Technicians must see at a glance which screw releases a battery pack. This part gives that screw's steel head a colour of its own.

1. The head is a knurled cylinder, 6.5 mm in diameter and 3.4 mm high, with a cross recess in its top.
2. The head's underside clamps on a steel flange and must land there, metal on metal.
3. A screwdriver must reach the recess unhindered.
4. The raised deck beside the screw leaves a room of 5.5 mm radius round its axis.
5. It turns and travels with the screw, and must never come off inside a server.
6. UL 94 V-0 plastic if plastic is used; 50,000 a year.

A ring round the head is enough, since the top has to stay open for the driver. I mould it straight on to the finished screw in blue PC-ABS V0. The plastic flows into the knurl, so the ring can neither turn nor slide off, and there is no press fit to crack or work loose.

It is 3.0 mm high and stops 0.2 mm short of the head at both ends. At the bottom this leaves the steel alone to land on the flange; at the top it keeps the rim clear of the driver.

The outside tapers from 8.8 mm at the foot to 8.7 mm, which is the draft, with R0.4 round the top edge. The wall is about 1.1 mm and fills easily. It leaves 1 mm to the deck beside it.

The model, in CadQuery:

```python
"""Screw cap."""

from math import radians, tan
import cadquery as cq

DRAFT = 1
HEAD_D = 6.5
HEAD_H = 3.4
CAP_D = 8.7


def lean(height, angle=DRAFT):
    return height * tan(radians(angle))


cap = (
    cq.Workplane("XZ", origin=(0, 0, 0.2))
    .polyline(
        [
            (0, 0),
            (CAP_D / 2 + lean(HEAD_H), 0),
            (CAP_D / 2, HEAD_H - 0.4),
            (0, HEAD_H - 0.4),
        ]
    )
    .close()
    .revolve(360, (0, 0, 0), (0, 1, 0))
    .faces(">Z")
    .edges()
    .fillet(0.4)
)
head = cq.Workplane("XY").circle(HEAD_D / 2).extrude(HEAD_H)

result = cap.cut(head)
```
